- Fastens the front of a wide trunk belt that holds a wearer in a walking exoskeleton.
- The belt is 134 mm wide and 3 mm thick. Its ends overlap by 96 mm in front at the middle setting.
- The closure is sewn to the belt's outer end, on the outside.
- With the shoulder straps, the belt takes the torque of both hips to the trunk, 130 N m at the rated load. The belt's middle is 147 mm above that of the lumbar pad, which the wearer's back bears on.
- A therapist opens and closes it by hand at every session, and sets the belt to the wearer's girth with it.
- It lies where the wearer's forearms and clothing brush past.
- One for each belt, 5 a year.

Girth differs from wearer to wearer, so the closure must hold at any setting. Hook fabric does that where a buckle would need a separate adjuster. The piece is a flat cut, 2 mm thick.

It is 132 mm high, which leaves 1 mm of belt showing at each edge, so no hooks reach past the belt to catch a sleeve. Of its 112 mm length, 52 mm are sewn to the belt and 60 mm reach beyond the belt's outer end. Only those 60 mm grip the layer beneath. Less the round corners that is 75 cm², which holds about 750 N at 10 N/cm² in shear. With slack shoulder straps the belt takes 130 N m / 0.147 m = 884 N, or 442 N in each side. Centred on the 96 mm overlap, the same panel would reach only 8 mm beyond the outer end: 8 cm², or about 80 N. The model below draws the panel alone; its place on the belt is set when it is sewn on. The hold still needs a pull test.

One end is square, with 2 mm corners, and gives a straight line for the seam. The other has 30 mm corners: a sharp corner is where hook fabric starts to lift when an arm brushes over it.

The part in OpenSCAD (millimetres):

```openscad
// Belt closure. The hook panel on the belt's outer end.

$fn = 96;

WEB_T = 2;
BELT_CLOSURE = [112, 132, 30];  // from the square end, 52 of the length are sewn to the belt and 60 grip beyond its outer end

length = BELT_CLOSURE[0];
half = BELT_CLOSURE[1] / 2;
r = BELT_CLOSURE[2];

// A convex polygon of [x, y, corner radius].
module rounded(corners) {
    hull()
        for (c = corners)
            translate([c[0] - sign(c[0]) * c[2], c[1] - sign(c[1]) * c[2]])
                circle(c[2]);
}

linear_extrude(WEB_T)
    rounded([[-length / 2, -half, 2], [length / 2, -half, r], [length / 2, half, r], [-length / 2, half, 2]]);
```
